- Keeps carton scraps and dust from falling into a robot's cabinet beside its lifting column.
- The column is a painted steel tube, 200 mm square with corners of R8. It slides 600 mm through the part at up to 200 mm/s.
- The part is glued under a steel cover, whose window is 210 mm square with corners of R13, centred on the column.
- Below the cover, an opening in the roof leaves a square of 246 mm free round the column's axis.
- Traces of grease from the guides can reach it.
- Needed: 120 a year.

Grease rules out rubbers that swell in oil, so I choose NBR. It is cut by laser from 3 mm sheet, which needs no mould for 120 pieces.

The opening is cut to its own column, 0.6 mm wider both ways and with corners 0.3 mm larger in radius. For a column that measures 200 mm with corners of R8, as entered in the program, that makes 200.6 mm square with corners of R8.3. The 0.3 mm of play all round stops scraps and most dust without pressing on the paint through every stroke. Fine dust can still pass, which I accept for a lip that hardly wears.

One fixed opening would not suit every column. A cold-formed tube of 200 mm may be 0.8%, or 1.6 mm, over or under: in an opening of 200.6 mm the largest would press 0.5 mm into the lip on each side, and the smallest would leave gaps of 1.1 mm. So each painted column is measured first, at its widest both ways and at its corners, and its sizes are entered in the program as MEASURED. The laser needs only new numbers for that. A column may be wider one way than the other, so each lip is marked underneath with its column's number and its front.

Outside it is 240 mm square with corners of R20 for every column, inside the 246 that the roof leaves. That gives 15 mm of glued width under the cover. From 3.9 mm of rubber, round the largest column, to 5.5 mm, round the smallest, stands free inside the cover's window, so the lip yields when the column runs slightly off centre.

The part in OpenSCAD (millimetres):

```openscad
// Wiper.

$fn = 96;

WIPER_W = 20;
WIPER_T = 3;
WIPER_PLAY = 0.3;
COLUMN = 200;
COLUMN_R = 8;
MEASURED = [200, 200, 8];  // this column over its paint: widest from side to side, widest from front to rear, corner radius; entered anew for each

eps = 0.01;

module rounded_rectangle(w, h, r) {
    offset(r = r)
        square([w - 2 * r, h - 2 * r], center = true);
}

// Rubber lip under the deck's cover, cut to the measured section that slides through it; its outside keeps to the nominal one
module wiper(w, h, radius, measured) {
    across = measured[0];
    deep = measured[1];
    corner = measured[2];
    difference() {
        linear_extrude(height = WIPER_T)
            rounded_rectangle(w + 2 * WIPER_W, h + 2 * WIPER_W, radius + 12);
        translate([0, 0, -eps])
            linear_extrude(height = WIPER_T + 2 * eps)
                rounded_rectangle(across + 2 * WIPER_PLAY, deep + 2 * WIPER_PLAY, corner + WIPER_PLAY);
    }
}

wiper(COLUMN, COLUMN, COLUMN_R, MEASURED);
```
